A drone's two-part motor mount has a 22.05 mm bore, but the arm tube it clamps is 20 mm in diameter. A part is needed to fill the difference and pass the grip to the tube.

Datum: the mount's inner face, positive toward the arm's tip.
- The mount is 35 mm long. A lamp cover's spigot takes the last 3.2 mm of its bore.
- The tube ends at 31.5 mm.
- A 2.5 mm dowel comes down from the mount's top at 4.5 mm and enters the tube. It locates the tube, and this part must not disturb it.
- The part must not creep into the mount under vibration.
- The rotor gives 20 N of thrust and 0.44 N m of torque.

Quantity: 2,000 a year.

The gap between tube and mount is only 1 mm all round, so I make a thin turned sleeve in 6061 aluminium and slit it lengthwise. Unslit, it would resist the mount's squeeze instead of passing it on.

The bore is 20.05 mm, to slide over the tube. The outside is 22 mm for the 31.5 mm inside the mount, so it ends flush with the tube and leaves 3.5 mm for the lamp's 3.2 mm spigot.

A 25.5 mm flange, 3 mm thick, bears on the mount's inner face and stops the sleeve from creeping in. Another 4 mm beyond it, 23.5 mm in diameter, lengthens the support on the tube, for 38.5 mm in all.

The slit is 1.5 mm wide and lies underneath, opposite the dowel. The dowel passes a 3 mm hole, 0.25 mm clear all round, so that tube and mount alone decide the angle.

CAD program (OpenSCAD, mm):

```openscad
// Mount sleeve. A reducing sleeve between tube and mount, slit underneath; the mount's dowel passes through it.
//
// x = 0 is the sleeve's inner end, and the mount's inner face is at x = 7; +x points to the arm's tip and +z up.

$fn = 96;

eps = 0.01;
EDGE = 0.4;  // broken edges and lead-ins
GRIP_PLAY = 0.05;  // of a tube in its clamp before the screws are drawn up
WHEELBASE = 650;
MOTOR_AT = WHEELBASE / 2;
ARM_D = 20;
ARM_L = 215;
ROOT_AT = 79;
ROOT_L = 39;
BUTT_AT = ROOT_AT + ROOT_L;
SOCKET_FLOOR = 6;
KEY_CLEAR = 3;
MOUNT_KEY = -13;
TUBE_AT = BUTT_AT + SOCKET_FLOOR;
MOUNT_L = 35;
MOUNT_BORE = 22;
SLEEVE_OUT = 7;
SLEEVE_COLLAR = 23.5;
SLEEVE_FLANGE = [25.5, 3];  // diameter, thickness
SLEEVE_SLIT = 1.5;
SLEEVE_AT = MOTOR_AT - MOUNT_L / 2 - SLEEVE_OUT;
SLEEVE_L = TUBE_AT + ARM_L - SLEEVE_AT;

// A piece turned about the x axis, from (x, diameter) corners.
module along_x(outline) {
    rotate([0, 90, 0])
        rotate_extrude()
            polygon([for (p = outline) [p[1] / 2, p[0]]]);
}

SLEEVE_KEY = MOTOR_AT + MOUNT_KEY - SLEEVE_AT;
SLEEVE_OUTSIDE = [
    [SLEEVE_L, MOUNT_BORE - EDGE],
    [SLEEVE_L - EDGE / 2, MOUNT_BORE],
    [SLEEVE_OUT, MOUNT_BORE],
    [SLEEVE_OUT, SLEEVE_FLANGE[0]],
    [SLEEVE_OUT - SLEEVE_FLANGE[1], SLEEVE_FLANGE[0]],
    [SLEEVE_OUT - SLEEVE_FLANGE[1], SLEEVE_COLLAR],
    [EDGE, SLEEVE_COLLAR],
    [0, SLEEVE_COLLAR - 2 * EDGE]
];

bore = ARM_D + GRIP_PLAY;

module sleeve() {
    difference() {
        along_x(concat(SLEEVE_OUTSIDE, [[0, bore + 2 * EDGE], [EDGE, bore], [SLEEVE_L, bore]]));

        // slit
        translate([-eps, -SLEEVE_SLIT / 2, -ARM_D])
            cube([SLEEVE_L + 2 * eps, SLEEVE_SLIT, ARM_D]);

        // dowel hole
        translate([SLEEVE_KEY, 0, 0])
            cylinder(d = KEY_CLEAR, h = SLEEVE_FLANGE[0] + 2, center = true);
    }
}

sleeve();
```
